Background: a compound gear in the middle of a micro servo's train, riding on the shaft of the position sensor. Its underside is the datum for heights.

- The steel shaft is 1.0 mm across, with a 1.3 mm shoulder at height 0 that carries the gear. The shaft turns slowly with the output; the gear must spin free of it, at up to 1,930 rpm.
- An 11-tooth pinion, module 0.15, shift +0.42, drives it at 4.15 mm centres up to height 0.85, with a reduction of 44:11.
- It drives a 43-tooth wheel, module 0.15, shift -0.2, at the same centres between heights 1.15 and 2.25. Reduction 43:12.
- The output gear's underside, at 2.6, must not clamp it.
- The housing is 7.1 mm wide inside.
- A stall loads it with 2.8 mN m. We need 500,000 a year.

The thick shaft decides the pinion. Nine teeth of module 0.15 with a shift of +0.42 would have a root diameter of 1.10 mm, leaving 0.04 mm of wall round a 1.02 mm bore. Twelve teeth with a shift of +0.37 leave 0.26 mm.

The wheel has 44 teeth, is 6.83 mm over the tips and fits the 7.1 mm housing. At 2.8 / 3.3 = 0.85 N its 0.8 mm of width is ample. The whole gear is 2.45 mm long, which leaves 0.15 mm of end play under the output gear.

It is moulded in acetal, which slides well on steel. A plug 0.35 mm thick closes the top of the bore and takes the gate in its middle, so the melt spreads evenly to all the teeth. Drilling removes plug and gate together. The drilled part is 1.05 mm wide, so the gear runs on the moulded bore below.

CAD program (CadQuery, mm):

```python
"""Second gear."""

import math
import cadquery as cq

HIGH_SEAM = 10.2
LEAD_IN = 0.15
SLIP = 0.05
DECK = HIGH_SEAM - 0.9
PRESSURE_ANGLE = 20
DEDENDUM, ROOT_ROUND, BACKLASH = 1.25, 0.3, 0.1  # in modules
WHEEL = (0.15, 44, -0.25, 1)
SECOND_PINION = (0.15, 12, 0.37, 1)
WHEEL_W = 0.8
THIRD_W = 1.1
WHEEL_GAP = 0.35  # from one wheel to the next above it
END_PLAY = 0.1  # over the output gear and the third gear; SLIP more for the two gears under them
BORE_PLAY = 0.02
THRUST_H = 0.2
FIRST_Z = DECK + THRUST_H
SECOND_Z = FIRST_Z + WHEEL_W + WHEEL_GAP
THIRD_Z = SECOND_Z + WHEEL_W + WHEEL_GAP
OUTPUT_Z = THIRD_Z + THIRD_W + WHEEL_GAP
SECOND_L = OUTPUT_Z - SECOND_Z - END_PLAY - SLIP
HUB_WALL = 0.25
SECOND_PLUG = 0.35
DRILL_PLAY = 0.05
POT_AXLE_D = 1.0


def polar(radius, angle):
    return radius * math.cos(math.radians(angle)), radius * math.sin(math.radians(angle))


def bore(diameter, depth, lead_in=LEAD_IN):
    """A flat-bottomed hole that runs down from the origin, with a chamfer at its mouth."""
    return (
        cq.Workplane("XZ")
        .polyline([(0, 0), (0, -depth), (diameter / 2, -depth), (diameter / 2, -lead_in), (diameter / 2 + lead_in, 0)])
        .close()
        .revolve(360, (0, 0), (0, 1))
    )


def teeth(gear):
    """A spur gear's outline with a tooth on +x: involute flanks and fully rounded roots."""
    module, count, shift, addendum = gear
    pressure = math.radians(PRESSURE_ANGLE)
    pitch_r = module * count / 2
    base_r = pitch_r * math.cos(pressure)
    tip_r = pitch_r + module * (shift + addendum)
    root_r = pitch_r + module * (shift - DEDENDUM)
    form_r = max(root_r + module * ROOT_ROUND, base_r)
    thickness = module * (math.pi / 2 + 2 * shift * math.tan(pressure) - BACKLASH / 2)

    def half_angle(radius):
        roll = math.acos(base_r / radius)
        return math.degrees(thickness / (2 * pitch_r) + math.tan(pressure) - pressure - math.tan(roll) + roll)

    radii = [form_r + (tip_r - form_r) * part for part in (0, 0.15, 0.35, 0.65, 1)]
    step = 360 / count
    outline = cq.Workplane("XY").moveTo(*polar(form_r, -half_angle(form_r)))
    for k in range(count):
        rising = [polar(r, k * step - half_angle(r)) for r in radii]
        falling = [polar(r, k * step + half_angle(r)) for r in reversed(radii)]
        outline = (
            outline.threePointArc(rising[1], rising[2])
            .threePointArc(rising[3], rising[4])
            .threePointArc(polar(tip_r, k * step), falling[0])
            .threePointArc(falling[1], falling[2])
            .threePointArc(falling[3], falling[4])
            .threePointArc(polar(root_r, (k + 0.5) * step), polar(form_r, (k + 1) * step - half_angle(form_r)))
        )
    return outline.close()


def compound_gear(wheel, width, pinion, pinion_top, axle_d, hub, plug=0):
    # A wheel and a pinion on a hub (bottom, top), whose plain ends are the thrust faces; a plug closes the bore's top
    bottom, top = hub
    running_bore = bore(axle_d + BORE_PLAY, top - plug - bottom, SLIP).rotate((0, 0, 0), (1, 0, 0), 180)
    return (
        teeth(wheel)
        .extrude(width)
        .union(teeth(pinion).extrude(pinion_top))
        .union(cq.Workplane("XY", origin=(0, 0, bottom)).circle(axle_d / 2 + HUB_WALL).extrude(top - bottom))
        .cut(running_bore.translate((0, 0, bottom)))
    )


def second_gear_blank():
    return compound_gear(WHEEL, WHEEL_W, SECOND_PINION, THIRD_Z + THIRD_W + SLIP - SECOND_Z, POT_AXLE_D, (0, SECOND_L), SECOND_PLUG)


blank = second_gear_blank()
top = SECOND_L
axle_d = POT_AXLE_D
plug = SECOND_PLUG

# The plug, which carries the central gate, is drilled out a little wider than the moulded running bore
drill = cq.Workplane("XY", origin=(0, 0, top)).circle((axle_d + DRILL_PLAY) / 2).extrude(-plug)

result = blank.cut(drill)
```
